What it does: runs along the top of a robot's side wall, carries the removable deck and gives its foam seal a flat land.

- Datum: the rail's middle, lengthwise.
- Below: the wall's top edge, 5 mm wide and 530 mm long, flush with the rail's outer side. The rail is bedded on it in polyurethane sealant, all along. Two cross beams, 20 mm square, meet it from inside at ±230 mm, level with that edge, with M5 nuts in their upper slots.
- Above: a 20 mm wide foam seal squeezed to 2 mm, then the deck, held by M5 screws at -185, 10 and 205 mm. Nothing may stand proud of the land.
- Load: half of 93 kg, at 2 g, so 0.9 kN down.
- Outdoors, rain on the joint.
- 500 a year.

Because the wall supports the rail over almost its whole length, 0.9 kN hardly bends it. What matters is a flat land and threads for the deck. A 20 mm slotted profile in 6063-T6 gives both as bought: the top is as wide as the seal, and M5 slot nuts slide to the three deck screws, so no thread is cut in the rail.

It is sawn to 534 mm, 2 mm past the wall at each end, where caps can close the slots.

The only machining is two holes at ±230 mm for the screws into the cross beams. They are 5.5 mm, counterbored to 9 mm and 6.8 mm deep. The slot itself is 6.3 mm deep, so the screw head lands on the solid core and not on the slot's lips. A 5 mm head then lies 1.8 mm under the surface, clear of the seal.

6063-T6 stands the weather bare, so it gets no coating. The sealant on the wall's edge keeps rain out of the joint.

The model, in CadQuery:

```python
"""Top rail. It runs along Z from one end at Z = 0, so its middle, the datum, is at Z = 267; +Y is up, towards the deck."""

import cadquery as cq

RAIL = 20
RAIL_X = 267
BEAM_X = 230
SLOT = [(3.1, 0), (3.1, 1.6), (5.5, 1.6), (5.5, 3.4), (2.6, 6.3)]  # half a slot: across, deep
CORE = 4.2
RAIL_BORE = (5.5, 9)
RAIL_SEAT = 6.8


def profile(size, length):
    """Slotted profile: 20 mm with 6 mm slots."""
    half = [(w, size / 2 - deep) for w, deep in SLOT]
    slot = (
        cq.Workplane("XY")
        .polyline(half[::-1] + [(-w, h) for w, h in half])
        .close()
        .extrude(length)
    )
    bar = (
        cq.Workplane("XY")
        .rect(size, size)
        .extrude(length)
        .edges("|Z")
        .fillet(size * 0.075)
    )
    for angle in (0, 90, 180, 270):
        bar = bar.cut(slot.rotate((0, 0, 0), (0, 0, 1), angle))
    return bar.cut(cq.Workplane("XY").circle(CORE / 2).extrude(length))


bar = profile(RAIL, 2 * RAIL_X)
rail = (
    bar.copyWorkplane(cq.Workplane("ZX", origin=(0, RAIL / 2, RAIL_X)))
    .pushPoints([(s * BEAM_X, 0) for s in (-1, 1)])
    .cboreHole(RAIL_BORE[0], RAIL_BORE[1], RAIL_SEAT)
)

result = rail
```
